- Closes a wheel-hub motor on its inboard side, holds one wheel bearing and turns the brake's disc.
- Datum: the hub's end face, on the wheel's axis; "out" is away from the hub.
- Hub: 122 mm bore, six M3 threads on a 65.5 mm radius.
- Bearing 6003 (17 × 35 × 10), from 6 mm inside to 4 mm out; about 300 N radial. The other bearing sits in the hub, and the two must share an axis.
- Encoder ring, 45 × 56 × 7, bonded on with its outward face 1 mm out.
- Brake disc: 3 mm thick, 7 to 10 mm out, with a 44.1 mm square hole, corner radius 10; it must slide, and passes 6 N m.
- Brake case, 90 mm across, starts 5 mm out; its 58 mm opening is free to 11.5 mm out.
- Tyre leaves 141 mm in diameter.
- Fixed axle, 17 mm across, runs out through the cover. The stator on it is 106 mm across, and its windings come to 2.5 mm inside.
- 4,000 a year.

The square drive, the bearing boss and the flange are awkward to machine from solid but easy to cast, and 4,000 a year pays for a die. A380 fills thin sections well.

The two bearings share an axis only if cover and hub do. A spigot of 121.96 mm enters the hub's bore by 3 mm. It is turned in the same chucking as the flange face and the 35 mm bearing seat. The seat has a 4 mm wall round it and a shoulder at its outward end.

The flange is 140 mm across and 4 mm thick, which leaves 1 mm to the brake case. Six 3.4 mm holes take the screws. Outward stands a 44 mm square boss with 10 mm corners, ending 10.5 mm out, just past the disc. At 6 N m each side carries roughly 125 N, so the boss is hollowed from its end to save metal and avoid a thick lump.

CAD program (build123d, mm):

```python
"""Hub cover. The hub's end face lies at z = 5.5, and out is -z."""

from math import cos, radians, sin, tan
from build123d import *

DRAFT = 1
PLATE = 3
ROTOR_D = 122
COVER_D = 140
HUB_SCREW_R = 65.5
HUB_FACE = 5.5
COVER_FACE = 1.5
INNER_SEAT = 11.5
BORE_GRIP = 0.02
B6003 = (17, 22.8, 35, 10)
DISC_Z = (-4.5, -1.5)
DISC_SQUARE = 44
DISC_CORNER = 10
X = Vector(1, 0, 0)
Z = Vector(0, 0, 1)
CUT = Mode.SUBTRACT
STANDING = (Align.CENTER, Align.CENTER, Align.MIN)


def slope(angle):
    return tan(radians(angle))


def level(z):
    return Plane.XY.offset(z)


def hanging(z):
    """Looks along -z; its sketch's x runs along -x."""
    return Plane((0, 0, z), -X, -Z)


def facing(at, way, across=None):
    return Location(Plane(at, x_dir=across, z_dir=way))


def polar(r, angle, centre=(0, 0)):
    return (centre[0] + r * cos(radians(angle)), centre[1] + r * sin(radians(angle)))


def circle_of(r, count, start=90, centre=(0, 0)):
    return [polar(r, start + 360 * k / count, centre) for k in range(count)]


def at_z(points, z):
    return [(x, y, z) for x, y in points]


HUB_SCREWS = circle_of(HUB_SCREW_R, 6)


def shape(points, r=0):
    with BuildSketch() as s:
        Polygon(*points, align=None)
        if r:
            fillet(s.vertices(), r)
    return s.sketch


def oblong(w, h, r=0, *centres):
    with BuildSketch() as s:
        with Locations(*(centres or [(0, 0)])):
            RectangleRounded(w, h, r) if r else Rectangle(w, h)
    return s.sketch


def pad(sketch, plane, depth, draft=0, mode=Mode.ADD):
    extrude(plane * sketch, amount=depth, taper=draft, mode=mode)


def pocket(sketch, plane, depth, draft=0):
    pad(sketch, plane, depth, draft, CUT)


def bosses(d, starts, way, length, draft=0, mode=Mode.ADD):
    with Locations(*[facing(p, way) for p in starts]):
        if draft:
            Cone(d / 2, d / 2 - length * slope(draft), length, align=STANDING, mode=mode)
        else:
            Cylinder(d / 2, length, align=STANDING, mode=mode)


def holes(d, starts, way, depth, draft=0):
    bosses(d, starts, way, depth, draft, CUT)


def pierce(d, points, top, t=PLATE):
    holes(d, at_z(points, top), -Z, t)


def turned(profile, mode=Mode.ADD):
    """A half section of (radius, z) points, revolved about z."""
    revolve(Plane.XZ * shape(profile), Axis.Z, mode=mode)


def cover_body(stock=0):
    """Its square boss turns the brake's disc. With stock: as cast."""
    r, bore, spigot, s, end = COVER_D / 2, (B6003[2] - BORE_GRIP) / 2, ROTOR_D / 2 - 0.02, stock, DISC_Z[0] - 0.5
    floor = INNER_SEAT - B6003[3] + s
    with BuildPart() as p:
        turned([(0, COVER_FACE), (r - 0.2, COVER_FACE), (r, HUB_FACE + s), (spigot + 1.4 * s, HUB_FACE + s), (spigot + s, HUB_FACE + 2.5), (spigot - 0.5 + s, HUB_FACE + 3),
                (spigot - 3, HUB_FACE + 3), (spigot - 3.3, HUB_FACE - 1), (bore + 4.4, HUB_FACE - 1), (bore + 4, INNER_SEAT), (0, INNER_SEAT)])
        pad(oblong(DISC_SQUARE, DISC_SQUARE, DISC_CORNER), hanging(COVER_FACE), COVER_FACE - end, DRAFT)
        turned([(0, INNER_SEAT), (bore + 0.5 - s, INNER_SEAT), (bore - s, INNER_SEAT - 0.5), (bore - 1.8 * s, floor), (14, floor), (14.2, -0.5), (0, -0.5)], CUT)
        pocket(oblong(DISC_SQUARE - 7, DISC_SQUARE - 7, DISC_CORNER - 3.5), level(end), -0.5 - end, 3)
    return p.part


with BuildPart() as p:
    add(cover_body())
    pierce(3.4, HUB_SCREWS, HUB_FACE, 5)

result = p.part
```
